Join a turning hub to the kit connector that a robot's wheel clicks onto. All heights run outward along the axle from the robot's middle.

The hub ends at 42.8 with a journal 20.01 across. Its bearing's inner ring, up to 22.6 across, ends at 41.8. Two 2.2 x 6.5 screws come out through the hub at radius 6.2, heads seated at 40.6. The motor's 3 mm shaft ends at 43.5. A fixed ring surrounds all this from radius 12 up to height 42.9.

The connector offers four screw bosses at radius 17, ending at 46.8, for 2.2 x 6.5 screws from the hub side. Between them is a centring bore, 22.4 across, with a floor at 48.

The wheel carries 55 N at 58.5 when a child leans on the robot. It is pulled off with 27 N, and torque peaks at 0.15 N m. Wheel and motor must run on one axis. 12,000 pieces a year.

Two screw circles of different size, 4 mm apart in height, call for a shallow cup with a flange. I mould it in glass-filled nylon: it holds thread-forming screws well, and one tool gives both centring faces.

At the hub a rim of 20.1 bore slips 0.9 over the journal. At the connector a ring 22.2 across stands 0.8 into the centring bore. Both are formed on the same piece, so wheel and hub line up without adjustment.

The lean bends the joint at the hub's end by 55 x (58.5 - 42.8) = 0.86 N m. Pivoting on the rim at radius 10, the loaded hub screw sees about 860 / 16.2 = 53 N. Two bosses inside the cup take 4.3 of each screw, about 2.5 of it full thread behind the point. Over that length 53 N shears the nylon at 53 / (3.14 x 2.2 x 2.5) = 3 MPa, which it bears easily. Torque adds 12 N of side load a screw.

The flange is 2 thick, with four ears to the connector's bosses. It starts at 44.8, which keeps it 1.9 clear of the fixed ring. The floor is 1.8 thick, and a 5 mm hole in it clears the end of the motor shaft.

CAD program (CadQuery, mm):

```python
"""Drive disc."""

import math
import cadquery as cq

FACE = 54  # from the robot's middle to the connector's face, where the wheel clicks on
DRAFT = 1
PLAY = 0.1  # a side, where two mouldings meet
PLATE_WALL = 1.7
RIB_H = 4
GROOVE_DEPTH = RIB_H + 0.3
SCREW_R = 17  # the connector's four screw bosses
BOSS_D = 4.8
RETAINER_BORE = 22.4
RETAINER_T = 1.2
RETAINER_AT = GROOVE_DEPTH + PLATE_WALL
BOSS_END = RETAINER_AT + RETAINER_T
ST22_PILOT = 1.7
ST22_CLEAR = 2.4
BEARING_BORE = 20
BEARING_W = 4
OUTER_BEARING = 37.8
BEARING_END = OUTER_BEARING + BEARING_W
HUB_END = 42.8
HUB_SCREW_R = 6.2
DISC_FLANGE_T, DISC_FLOOR, DISC_PILOT_H, DISC_BORE = 2, 1.8, 0.8, 5


def slope(degrees):
    return math.tan(math.radians(degrees))


def turned(points):
    """A body of revolution about z, from its (radius, height) corners."""
    return cq.Workplane("XZ").polyline(points).close().revolve(360, (0, 0), (0, 1))


def post(d, start, end, draft=DRAFT):
    """A round boss along z, d across at its start and widening toward its end."""
    return turned([(0, start), (d / 2, start), (d / 2 + abs(end - start) * slope(draft), end), (0, end)])


def make_drive_disc():
    """Joins the hub to the turning connector; its rim fits over the journal's end, and its ring stands in the connector's centring bore"""
    top, bore, rim, pilot = FACE - BOSS_END, DISC_BORE / 2, BEARING_BORE / 2 + PLAY / 2, RETAINER_BORE / 2 - PLAY
    flange, floor = top - DISC_FLANGE_T, HUB_END + DISC_FLOOR
    disc = (
        cq.Workplane("XY", origin=(0, 0, flange))
        .circle(SCREW_R - 2)
        .extrude(DISC_FLANGE_T)
        .polarArray(SCREW_R - 3, 45, 360, 4)
        .slot2D(6 + 6.4, 6.4)
        .extrude(DISC_FLANGE_T)
        .polarArray(SCREW_R, 45, 360, 4)
        .circle(ST22_CLEAR / 2)
        .cutThruAll()
        .pushPoints([(0, 0)])
        .circle(rim)
        .cutThruAll()
    )
    disc = disc.union(turned([(bore, HUB_END), (rim, HUB_END), (rim, BEARING_END + PLAY), (rim + 1.1, BEARING_END + PLAY), (rim + 1.2, flange), (pilot, top),
                              (pilot - 0.1, top + DISC_PILOT_H), (pilot - 1.1, top + DISC_PILOT_H), (pilot - 1.3, floor), (bore, floor)]))
    boss = post(BOSS_D, top + DISC_PILOT_H, HUB_END + 1)
    for x in (HUB_SCREW_R, -HUB_SCREW_R):
        disc = disc.union(boss.translate((x, 0, 0)))
    screws = (
        cq.Workplane("XY", origin=(0, 0, HUB_END))
        .pushPoints([(HUB_SCREW_R, 0), (-HUB_SCREW_R, 0)])
        .circle(ST22_PILOT / 2)
        .extrude(top + DISC_PILOT_H - HUB_END)
    )
    return disc.cut(screws)


result = make_drive_disc()
```
